Between the side covers of our drill rig the deck is open above the oil tank. Close that gap with something a fitter can take out: 60 a year.

Measure from the machine's middle, x forward. The opening is 460 mm wide and runs from x -600 to the front bulkhead at 630, whose top lies 10 mm below the deck's. Behind x -600 the deck is cut back to 345 mm either side for the engine. The deck's top is level, with M8 threads at x -540, 0 and 600, 246 mm either side of the middle. The hood's wall stands at x -630, between side walls 300 mm either side of the middle, and the side covers' flanges begin 262 mm from the middle, none of them behind x -563. Overhead, a lamp shelf on the hood's wall reaches forward to x -510, 319 mm above the deck's top, and the boom's foot reaches back to x 630.

The oil filler, 78 mm across, is at x -90. The return filter, 104 mm across with ears to 77 mm either side, is at x 110. Both end about 10 mm below the deck's top, and must be reached by hand without removing the whole piece. A lid of 400 x 240 mm with two M6 knobs, 370 mm apart, is available. It carries nothing else.

A flat sheet is enough, because it only keeps dirt and water off the tank. I cut it from 3 mm S235 by laser, 1,273 mm long and 520 mm wide, but 596 mm at its rear end, with 10 mm radii on the outer corners and 5 mm in the two inner ones. It laps the deck by 30 mm a side and stays 2 mm clear of the hood's walls and of the covers' flanges, so it comes out without loosening them. It can't rise level, because only 1,140 mm is clear between the lamp shelf and the boom's foot. Raise its rear edge first, so that the wide end passes over the covers' flanges, push it about 85 mm forward under the boom's foot, and bring the rear edge up past the shelf: that takes 78 mm, and the boom's post leaves 88. Six 9 mm holes take the M8 screws.

A sheet 520 mm wide throughout leaves 30 x 40 mm open to the engine at each rear corner, where the deck is cut back. So from x -628 to -570 mine reaches 298 mm either side of the middle: it laps the deck by 30 mm there too, and the wide end stops 7 mm behind the nearest flange.

Over the bulkhead the flat sheet leaves a slot 10 mm high and 460 mm wide. A closed-cell foam strip 15 mm wide, 12 mm thick and 460 mm long closes it. It is glued to the bulkhead's top, under the sheet's front edge, which presses it down by 2 mm, and it stays there when the sheet comes out.

The hand opening is 340 x 200 mm, centred at x 10, between filler and filter. It spans x -160 to 180, so both lie fully inside it and the filter can be drawn straight up. The lid overlaps it by 20 to 30 mm.

Pressed-in M6 nuts, in 8.7 mm holes 185 mm either side of the opening's centre, take the knobs, so no loose nut can fall toward the open filler.

The part in build123d (millimetres):

```python
"""Well floor."""

from build123d import *

COVER_T = 3
CLEAR = {4: 4.5, 5: 5.5, 6: 6.6, 8: 9, 10: 11, 12: 13.5, 16: 17.5}  # clearance holes
CLINCH_HOLE = 8.7  # for an M6 self-clinching nut
DECK_Z = 890
NOSE_X = 660
FOOT_Y = 262
WELL_Y = 300  # the hood's side walls
BAY_X = -600  # behind it the deck is cut back for the engine
HATCH_SCREWS_X, HATCH_SCREW_Y = (-540, 0, 600), 246
ROOF_Z = 1416
BROW_X = -760
HAND_HOLE = (340, 200)
HAND_KNOBS = 370
OIL_HATCH_X = 10
WELL_LINE = ((-810, ROOF_Z - COVER_T), (BROW_X - 8, ROOF_Z - COVER_T), (-630, 1230), (-630, DECK_Z + 4))
CUT = Mode.SUBTRACT


def outline(*corners, mode=Mode.ADD):
    """A polygon in the open sketch; a corner's third number is its radius."""
    face = Face(Wire.make_polygon([corner[:2] for corner in corners]))
    for x, y, *radius in corners:
        if radius:
            face = face.fillet_2d(radius[0], [face.vertices().sort_by_distance((x, y, 0))[0]])
    add(face, mode=mode)


def holes(d, *places, mode=CUT):
    with Locations(*places):
        Circle(d / 2, mode=mode)


def grid(w, h, centre=(0, 0)):
    """The corners of a bolt pattern; a pair, if one size is 0."""
    return [(centre[0] + u, centre[1] + v) for u in sorted({-w / 2, w / 2}) for v in sorted({-h / 2, h / 2})]


def span(size, middle=0):
    return middle - size / 2, middle + size / 2


def hand_hole():
    """A hatch's opening and the nuts of its lid, in the open sketch."""
    RectangleRounded(*HAND_HOLE, 30)
    holes(CLINCH_HOLE, *grid(HAND_KNOBS, 0), mode=Mode.ADD)


with BuildPart() as plate:
    with BuildSketch():
        # the wide rear end covers the engine bay's corners; the front edge lies on a foam strip on the bulkhead
        half = [(WELL_LINE[-1][0] + 2, 2 - WELL_Y, 10), (BAY_X + 30, 2 - WELL_Y, 10), (BAY_X + 30, 2 - FOOT_Y, 5), (NOSE_X - 15, 2 - FOOT_Y, 10)]
        outline(*half, *[(x, -y, r) for x, y, r in reversed(half)])
        holes(CLEAR[8], *[(x, y) for x in HATCH_SCREWS_X for y in span(2 * HATCH_SCREW_Y)])
    extrude(amount=COVER_T)
    with BuildSketch(Plane((OIL_HATCH_X, 0, 0))):
        hand_hole()
    extrude(amount=COVER_T, mode=CUT)

result = plate.part
```
